The sack gripper hangs 250 mm below the robot's tool flange on a spacer: two end flanges with your piece between them, joined for good. The datum is the spacer's upper face.

Each flange will get a socket to suit your piece, with its floor 8 mm in from the outer face. The flanges are held by M10 screws on a 125 mm circle, with heads 16 mm across that need to be reached from outside. An air cylinder, 47 mm across, rises into the spacer from below. A hose clip with an M6 stud, 7 mm long, goes into the side 40 mm below the datum.

Worst bending is 1,500 N m at the top, with 1,200 N m of twist. It works in dust. 300 a year.

Bending from any side, twist, and a cylinder inside all point to a round tube. The screw heads leave 109 mm free between them. A tube 100 mm across uses most of that and keeps 4.5 mm for the weld.

With a 4 mm wall the section modulus is 27,800 mm³, so 1,500 N m gives 54 MPa and the twist adds 22 MPa of shear. Mild steel S235 carries that and welds readily. The 92 mm bore clears the cylinder easily.

Between the two socket floors the length is 250 − 16 = 234 mm. The tube is sawn square from stock, since its ends bear on those floors.

The hose clip screws into an M6 thread straight through the wall. Four millimetres hold four turns, enough for a hose. The tube is plated only after welding.

The part in build123d (millimetres):

```python
"""Spacer tube. z runs up from the spacer's lower face, so the datum, its upper face, is at z = 250."""

import math
from collections import namedtuple
from build123d import *

LEAD_IN = 0.8
PITCH = {3: 0.5, 4: 0.7, 5: 0.8, 6: 1, 8: 1.25, 10: 1.5, 12: 1.75, 16: 2, 20: 2.5}
SPACER_LENGTH = 250
SPACER_D = 100


def ahead(x, y=0, z=0):
    return Plane((x, y, z), (0, 1, 0), (1, 0, 0))


def behind(x, y=0, z=0):
    return Plane((x, y, z), (0, 1, 0), (-1, 0, 0))


def outline(corners):
    """A sketch through corners (x, y); a third number rounds that corner, or chamfers it if negative."""
    if sum(a[0] * b[1] - a[1] * b[0] for a, b in zip(corners, [*corners[1:], corners[0]])) < 0:
        corners = corners[::-1]
    points, turns = [Vector(*c[:2]) for c in corners], []
    for k, (corner, p) in enumerate(zip(corners, points)):
        size = corner[2] if len(corner) > 2 else 0
        a, b = (points[k - 1] - p).normalized(), (points[(k + 1) % len(points)] - p).normalized()
        half = math.radians(a.get_angle(b)) / 2
        back = size / math.tan(half) if size > 0 else -size
        crown = [p + (a + b).normalized() * (size / math.sin(half) - size)] if size > 0 else []
        turns.append([p + a * back, *crown, p + b * back] if size else [p])
    edges = []
    for turn, following in zip(turns, [*turns[1:], turns[0]]):
        if len(turn) > 1:
            edges.append(Edge.make_three_point_arc(*turn) if len(turn) == 3 else Edge.make_line(*turn))
        if (turn[-1] - following[0]).length > 1e-6:
            edges.append(Edge.make_line(turn[-1], following[0]))
    return Face(Wire(edges))


def turn(profile, plane=Plane.XY, mode=Mode.ADD):
    """Revolves a profile of (radius, height) about the plane's normal."""
    revolve(plane.location * (Plane.XZ.location * outline(profile)), Axis(plane.origin, plane.z_dir), mode=mode)


def pad(corners, plane, height, mode=Mode.ADD):
    extrude(plane.location * outline(corners), height, dir=plane.z_dir, mode=mode)


Seat = namedtuple("Seat", "plane d height spigot fit", defaults=(0, 0))
Flat = namedtuple("Flat", "plane width length height")
Rim = namedtuple("Rim", "plane corners height")
Holes = namedtuple("Holes", "plane spots d depth thread pitch spot ream", defaults=(0, 0, None, False))
Keyseat = namedtuple("Keyseat", "plane width length depth")
Chamfer = namedtuple("Chamfer", "plane length")
Sinks = namedtuple("Sinks", "plane spots d")


def tapped(plane, spots, size, thread, through=False, pitch=0):
    pitch = pitch or PITCH[size]
    return Holes(plane, spots, size, thread if through else thread + 3 * pitch, thread, pitch)


def cutters(cut):
    """The solids that a machined feature takes away."""
    with BuildPart() as tool:
        if isinstance(cut, Flat):
            Box(cut.width, cut.length, cut.height, align=(Align.CENTER, Align.CENTER, Align.MIN))
        elif isinstance(cut, Rim):
            pad(cut.corners, Plane.XY, cut.height)
        elif isinstance(cut, Keyseat):
            with BuildSketch():
                SlotOverall(cut.length, cut.width)
            extrude(amount=cut.depth, both=True)
        elif isinstance(cut, Sinks):
            turn([(0, -2), (cut.d / 2 - 2, -2), (cut.d / 2 + 1, 1), (0, 1)])
        elif isinstance(cut, Chamfer):
            pad([(LEAD_IN + 1, 1), (-1, 1), (-1, -LEAD_IN - 1)], ahead(-cut.length / 2), cut.length)
        elif isinstance(cut, Seat):
            r, s, c = cut.d / 2, cut.spigot / 2, LEAD_IN
            wall = [(r, cut.fit - c), (r + c, cut.fit)] if cut.fit and not s else [(r, cut.height)]
            core = list(dict.fromkeys([(s - c, cut.height), (s - c, cut.fit), (s, cut.fit - c)])) if cut.fit and s else [(s, cut.height)]
            turn([(s, 0), (r, 0), *wall, *core])
        else:
            r, drill = cut.d / 2, (cut.d - cut.pitch) / 2
            mouth = [(r, 0), (cut.spot[0] / 2, 0), (cut.spot[0] / 2, cut.spot[1]), (0, cut.spot[1])] if cut.spot else [(r, 0), (0, 0)]
            floor = [(drill, -cut.depth), (drill, -cut.thread), (r, -cut.thread)] if 0 < cut.thread < cut.depth else [(r, -cut.depth)]
            turn([(0, -cut.depth), *floor, *mouth])
    return [cut.plane.location * Pos(*spot) * tool.part for spot in getattr(cut, "spots", [(0, 0)])]


def machine(cuts):
    if cuts:
        add([tool for cut in cuts for tool in cutters(cut)], mode=Mode.SUBTRACT)


def round_piece(profile, cuts=()):
    with BuildPart() as piece:
        turn(profile)
        machine(cuts)
    return piece.part


SPACER_WALL = 4
SPACER_TUBE = (SPACER_D, SPACER_D - 2 * SPACER_WALL, 8, SPACER_LENGTH - 8)
SPACER_TUBE_CUTS = [tapped(behind(-SPACER_D / 2, 0, SPACER_LENGTH - 40), [(0, 0)], 6, SPACER_WALL + 0.2, through=True)]
sizes = SPACER_TUBE
cuts = SPACER_TUBE_CUTS
edge = 0

outside, inside, start, end = sizes

result = round_piece([(inside / 2, start), (outside / 2, start, -edge), (outside / 2, end, -edge), (inside / 2, end)], cuts)
```
